The instrument head of a surgical robot hangs from a round bracket, and we need the hollow piece between them, with the head's turning motor inside. The bracket is 46 mm across and 16 mm thick, with a 16 mm centre hole and four M2.5 screws from above on a 29 mm circle. Its underside is the datum. At 56 mm below, the bearing housing's rim meets the neck; its 23 mm spigot reaches up 10 mm, and four M2 screws come up on a 30 mm circle. The motor stands on that spigot, 20 mm across and 42 mm long. Its two leads, up to 2.5 mm thick, leave its side 13 mm below the datum, midway between two screws of each circle, and need a way out through a 6 mm rubber bush. The head's weight and a 2 N push at the tip bend the joint with about 1.3 N m. Four a year.

Everything here is round and on one axis, so the neck is turned from 6061 bar. The outside is 35 mm, which leaves a 6 mm wall round the 23 mm bore: room for the M2.5 threads above and the M2 threads below. At 1.3 N m the screws see only tens of newtons.

The bore locates the housing's spigot and runs to 3 mm below the top face, 1 mm above the motor. On top a 16 mm pilot, 15.5 mm long, fills the bracket's hole and centres the head.

The motor leaves just 1.5 mm all round, too little for a 2.5 mm lead. A groove of 4.5 mm radius along one side of the bore opens that to 5.5 mm and still leaves 2 mm of wall. It runs from the open end to the 6 mm side hole, so the leads can slide in with the motor.

The model, in build123d:

```python
"""Neck. Its origin is on the axis in its open lower end, 56 mm below the bracket's underside, and z points up.

Sizes ending in V are heights along the same axis, on a scale that has the bracket's underside at 308 and the neck's lower end at 252."""

import math
from build123d import *

METRIC = {1.6: (0.35, 1.8, 3.5, 3, 1.6, 1.5), 2: (0.4, 2.4, 4.3, 3.8, 2, 1.5), 2.5: (0.45, 2.9, 5, 4.5, 2.5, 2), 3: (0.5, 3.4, 6, 5.5, 3, 2.5),
          4: (0.7, 4.5, 8, 7, 4, 3), 5: (0.8, 5.5, 9.5, 8.5, 5, 4), 6: (1, 6.6, 11, 10, 6, 5)}
DRILL_POINT = 140
PLAY = 0.04  # off the diameter of every pilot
UP = (0, 0, 1)
DOWN = (0, 0, -1)


def polar(r, angle, about=(0, 0)):
    return about[0] + r * math.cos(math.radians(angle)), about[1] + r * math.sin(math.radians(angle))


def ring_of(d, count, start=0, about=(0, 0)):
    return [polar(d / 2, start + 360 * k / count, about) for k in range(count)]


def on_z(z, spots):
    return [(x, y, z) for x, y in spots]


BRACKET_V = 308
BRACKET_T = 16
NECK_D, NECK_BORE, NECK_V, NECK_PILOT, NECK_HOLES, NECK_PORT_V, NECK_ROOF = 35, 23, 252, 16, ring_of(29, 4, 45), 295, 3
NECK_WAY = (-11, 9, 297)  # a groove in the bore, from the mouth to the side hole, for the motor's leads: x of its centre, width, and the height where it ends, on the scale of the V sizes
HOUSING_HOLES = ring_of(30, 4, 45)
BUSH_D = 6


def half_section(profile):
    """The corners of a half section. A point of the profile is (diameter, z), or (diameter, z, chamfer)."""
    points, section = [Vector(p[0] / 2, 0, p[1]) for p in profile], []
    for k, p in enumerate(points):
        sides = (points[k - 1], points[(k + 1) % len(points)])
        section += [p + (q - p).normalized() * profile[k][2] for q in sides] if len(profile[k]) > 2 else [p]
    return section


def turned(*profile, mode=Mode.ADD):
    return revolve(Face(Wire.make_polygon(half_section(profile))), Axis.Z, mode=mode)


def sink(spots, way, *profile):
    """Cuts a round hole at each spot. The profile is (diameter, depth) from the mouth inward."""
    tool = Solid.revolve(Face(Wire.make_polygon([(0, 0, 0), *((d / 2, 0, depth) for d, depth in profile)] + [(0, 0, profile[-1][1])] * (profile[-1][0] > 0))), 360, Axis.Z)
    add([Plane(origin=spot, z_dir=way).location * tool for spot in spots], mode=Mode.SUBTRACT)


def point_of(d, angle=DRILL_POINT):
    return d / 2 / math.tan(math.radians(angle / 2))


def drill(spots, way, d, depth):
    sink(spots, way, (d, 0), (d, depth))


def tap(spots, way, m, depth, through=False):
    pitch = METRIC[m][0]
    core, drilled = m - pitch, depth + 3 * pitch
    sink(spots, way, (m, 0), (m, depth), *([] if through else [(core, depth), (core, drilled), (0, drilled + point_of(core))]))


def radial(r, z, angle):
    """The spot on a round piece at that angle, and the way in."""
    return [(*polar(r, angle), z)], (*polar(-1, angle), 0)


top = BRACKET_V - NECK_V
with BuildPart() as p:
    turned((NECK_D, 0, 0.5), (NECK_D, top, 0.5), (NECK_PILOT - PLAY, top), (NECK_PILOT - PLAY, top + BRACKET_T - 0.5, 0.5), (0, top + BRACKET_T - 0.5),
           (0, top - NECK_ROOF), (NECK_BORE, top - NECK_ROOF), (NECK_BORE, 0, 0.5))
    with Locations((NECK_WAY[0], 0)):
        Cylinder(NECK_WAY[1] / 2, NECK_WAY[2] - NECK_V, align=(Align.CENTER, Align.CENTER, Align.MIN), mode=Mode.SUBTRACT)
    tap(on_z(top, NECK_HOLES), DOWN, 2.5, 6)
    tap(on_z(0, HOUSING_HOLES), UP, 2, 8)
    drill(*radial(NECK_D / 2, NECK_PORT_V - NECK_V, 180), BUSH_D, 7)

result = p.part
```
